Each motor pod of our spraying drone has electronics in a room that opens downward. Close it. The spray rod also hangs from this closure.

Datum: the rotor's axis, with the arm toward −x.
- Pod underside: 88 mm circle with a neck 58 mm wide, ending at x = −50. There the arm's clamp begins, which reaches 10 mm lower than the underside. Four M3 threads at radius 39.5, on the diagonals, stand on 1 mm lands in a sponge gasket.
- Rod socket, below: 33 mm flange, two M3 threads at y = ±12.
- Lamp lens: 34 × 13 mm with round ends, centred at x = −36, long side across the arm, held by a rim on the inside.
- Vent membrane: 10 mm disc, stuck inside at x = 34.

A 20 N knock at the nozzle, 193 mm below, puts 3.9 N m on the socket. Outdoors, wet. 1,600 a year.

Everything this part meets is flat, so it is one flat plate, laser cut from 5052-H32 sheet, which resists wet fertiliser well. No bends or machining follow.

It has two loads: the gasket pushing between screws 56 mm apart, and the rod's 3.9 N m near the middle. Tipping about the flange's edge, that moment pulls on the two socket screws with 3.9 / 0.0165 = 236 N together. I use 3 mm sheet so that the plate stays flat under both. 2.66 mm would do that too, but it is a steel gauge, in which 5052 isn't stocked. 3 mm is stiffer still and leaves M3 × 8 screws 5 mm of thread.

The outline follows the pod but stops at x = −49.5, half a millimetre short of the neck's end. All six screw holes are 3.4 mm. The socket's two open into the electronics' room, and a dry joint would let in water that creeps between flange and plate. So the flange is bedded in neutral-cure silicone, with an unbroken ring round each hole, when it is screwed on. The lens opening is 34.3 × 13.3 mm, so the lens drops through and hangs by its rim, which is glued down all round with the same silicone to keep water out. The vent hole is only 3 mm, which leaves the 10 mm membrane a 3.5 mm band to stick on.

The part in CadQuery (millimetres):

```python
"""Pod cover."""

import math
import cadquery as cq

CLEAR = {3: 3.4, 4: 4.5, 5: 5.5}
ROTOR_R = 1300 / 2
OUTER_TUBE = (314, 600)
POD_D = 88
POD_NECK_W = 58
POD_NECK_X = OUTER_TUBE[1] - ROTOR_R
POD_COVER_T, POD_SCREW_R, POD_SCREW_ANGLES = 3, 39.5, (45, 135, 225, 315)  # 5052 sheet is stocked in 3 mm
POD_VENT_X = 34
POD_VENT_D = 3
LENS_X = -36
LENS = (34, 13)
SOCKET_SCREW_Y = 12  # silicone under the socket's flange seals these holes


def polar(radius, angles):
    return [(radius * math.cos(math.radians(a)), radius * math.sin(math.radians(a))) for a in angles]


POD_SCREWS = polar(POD_SCREW_R, POD_SCREW_ANGLES)


def pod_plan(end, thickness):
    """The round pod with its neck, out to x = end."""
    neck = (
        cq.Workplane("XY")
        .center(end / 2, 0)
        .rect(-end, POD_NECK_W)
        .extrude(thickness)
    )
    return (
        cq.Workplane("XY")
        .circle(POD_D / 2)
        .extrude(thickness)
        .union(neck)
        .edges("|Z")
        .filter(lambda e: -POD_D / 2 < e.Center().x < -1)
        .fillet(10)
        .edges("|Z and <X")
        .fillet(3)
    )


result = (
    pod_plan(POD_NECK_X + 0.5, POD_COVER_T)
    .faces(">Z")
    .workplane(origin=(0, 0, POD_COVER_T))
    .pushPoints(POD_SCREWS + [(0, -SOCKET_SCREW_Y), (0, SOCKET_SCREW_Y)])
    .hole(CLEAR[3])
    .pushPoints([(POD_VENT_X, 0)])
    .hole(POD_VENT_D)
    .pushPoints([(LENS_X, 0)])
    .slot2D(LENS[0] + 0.3, LENS[1] + 0.3, 90)
    .cutThruAll()
)
```
